- A cover round a rover's lifter shaft. It holds two limit switches and an encoder's coupling.
- Datum: the gearbox's face and the shaft's axis; angles run from aft toward up.
- Gearbox: a pilot 63.9 mm in diameter and 12 mm long, with M4 threads at 30 and 150 degrees, 6 mm from the face.
- Shaft: 20 mm. Two cams of 29 mm radius turn on it, with their middles at 18 and 46 mm.
- Switches: M8x1, one per cam, at 0 degrees. Their tips stand 30 mm from the axis, and each has a locknut 13 mm across flats.
- A key must reach the cams' screws at 45 degrees (first) and 75 degrees (second).
- Encoder coupling: two M3 screws on a 70 mm circle, above and below, on a face at 69 mm.
- The bed lies 48.5 mm below the axis.
- Dust and showers; two a year.

Everything here refers to the shaft's axis, so the housing is a turned drum. A 64 mm bore slides over the pilot and clears the cams by 3 mm. The outside is 78 mm, which leaves 9.5 mm above the bed. The 7 mm wall gives the M3 threads on the end face room on their 70 mm circle.

The switches need a flat seat for their nuts. I mill one along the aft side, 37.5 mm from the axis. It is 21 mm wide, and 5.5 mm of wall remains there for the M8x1 threads, so each switch is set by screwing it in and locked from outside.

Two 11 mm holes admit the key to the cams; rubber stoppers can close them. Countersunk M4 screws hold the drum on its pilot. The far end has a 4 mm wall with a 22 mm hole round the shaft. The part is 6061, painted.

CAD program (build123d, mm):

```python
"""Switch housing. The dark drum round the lifter's shaft.

z = 0 on the gearbox's face, +X aft and +Y down: angles toward up are negative here.
"""

import math
from build123d import *

LEFT, RIGHT = -1, 1
SIDES = (LEFT, RIGHT)
COVER_T = 12
SWITCH_HOUSING = (39, 32, 69)
SWITCH_FLAT = 37.5
PILOT_L, PILOT_SCREWS = 12, (30, 150)               # angles run from aft toward up
CAM_T = 10
CAM_LOBE = 30
CAM_SCREW = 60
CAM_SPACER = 18
COUPLING_SCREW_R = 35
CLEAR = {3: 3.4, 4: 4.5, 5: 5.5, 6: 6.6, 8: 9}
THREAD_PITCH = {3: 0.5, 4: 0.7, 5: 0.8, 6: 1.0, 8: 1.25}
DOWN = (Align.CENTER, Align.CENTER, Align.MAX)
Z = Vector(0, 0, 1)


def polar(radius, angle):
    return radius * math.cos(math.radians(angle)), radius * math.sin(math.radians(angle))


def ring_of(radius, count, first=0):
    return [polar(radius, first + 360 * k / count) for k in range(count)]


def top(z):
    return Plane.XY.offset(z)


def facing(angle, radius, z):
    """The face that touches a cylinder about Z."""
    return Plane((*polar(radius, angle), z), Z, Vector(*polar(1, angle)))


def spots(face, points):
    flip = -1 if face.z_dir.Z < -0.999 else 1
    return Locations(*[face.location * Pos(x, flip * y) for x, y in points])


def drill(face, points, d, depth):
    with spots(face, points):
        Cylinder(d / 2, depth, align=DOWN, mode=Mode.SUBTRACT)


def tap(face, points, size, grip):
    """Blind threads for screws that go in by grip."""
    drill(face, points, size, math.ceil(grip + 3 * THREAD_PITCH[size] + 0.3))


def countersink(face, points, size, depth):
    """For ISO 10642 heads."""
    drill(face, points, CLEAR[size], depth)
    with spots(face, points):
        Cone(size / 2, 1.12 * size, 0.62 * size, align=DOWN, mode=Mode.SUBTRACT)


def turn(profile, mode=Mode.ADD):
    """Revolves (radius, z) points about Z."""
    with BuildSketch(Plane.XZ) as half:
        with BuildLine():
            Polyline(*profile, close=True)
        make_face()
    revolve(half.sketch, Axis.Z, mode=mode)


def block(x, y, z, mode=Mode.ADD):
    with Locations((sum(x) / 2, sum(y) / 2, sum(z) / 2)):
        Box(abs(x[1] - x[0]), abs(y[1] - y[0]), abs(z[1] - z[0]), mode=mode)


GEAR_BEARING = (32, 7)
COUPLING_SCREWS = ring_of(COUPLING_SCREW_R, 2, 90)
CAM_Z = [GEAR_BEARING[1] - COVER_T + k * (CAM_SPACER + CAM_T) - CAM_T / 2 for k in (1, 2)]  # their middles in the drum: front limit, rear limit
CAM_WAYS = [facing(-CAM_SCREW - s * CAM_LOBE / 2, SWITCH_HOUSING[0], z) for s, z in zip(SIDES, CAM_Z)]
SWITCH_OUTSIDE = [(SWITCH_HOUSING[0], 0), (SWITCH_HOUSING[0], SWITCH_HOUSING[2] - 1), (SWITCH_HOUSING[0] - 1, SWITCH_HOUSING[2])]
SWITCH_INSIDE = [(SWITCH_HOUSING[1] + 0.5, 0), (SWITCH_HOUSING[1], 0.5), (SWITCH_HOUSING[1], SWITCH_HOUSING[2] - 4), (11, SWITCH_HOUSING[2] - 4), (11, SWITCH_HOUSING[2])]

r, _, length = SWITCH_HOUSING
with BuildPart() as housing:
    turn(SWITCH_OUTSIDE + SWITCH_INSIDE[::-1])
    block((SWITCH_FLAT, r), (-r, r), (0, length), Mode.SUBTRACT)
    for angle in PILOT_SCREWS:
        countersink(facing(-angle, r, PILOT_L / 2), [(0, 0)], 4, 10)
    for z, way in zip(CAM_Z, CAM_WAYS):
        drill(facing(0, r, z), [(0, 0)], 8, 10)
        drill(way, [(0, 0)], 11, 10)
    tap(top(length), COUPLING_SCREWS, 3, 5.6)

result = housing.part
```
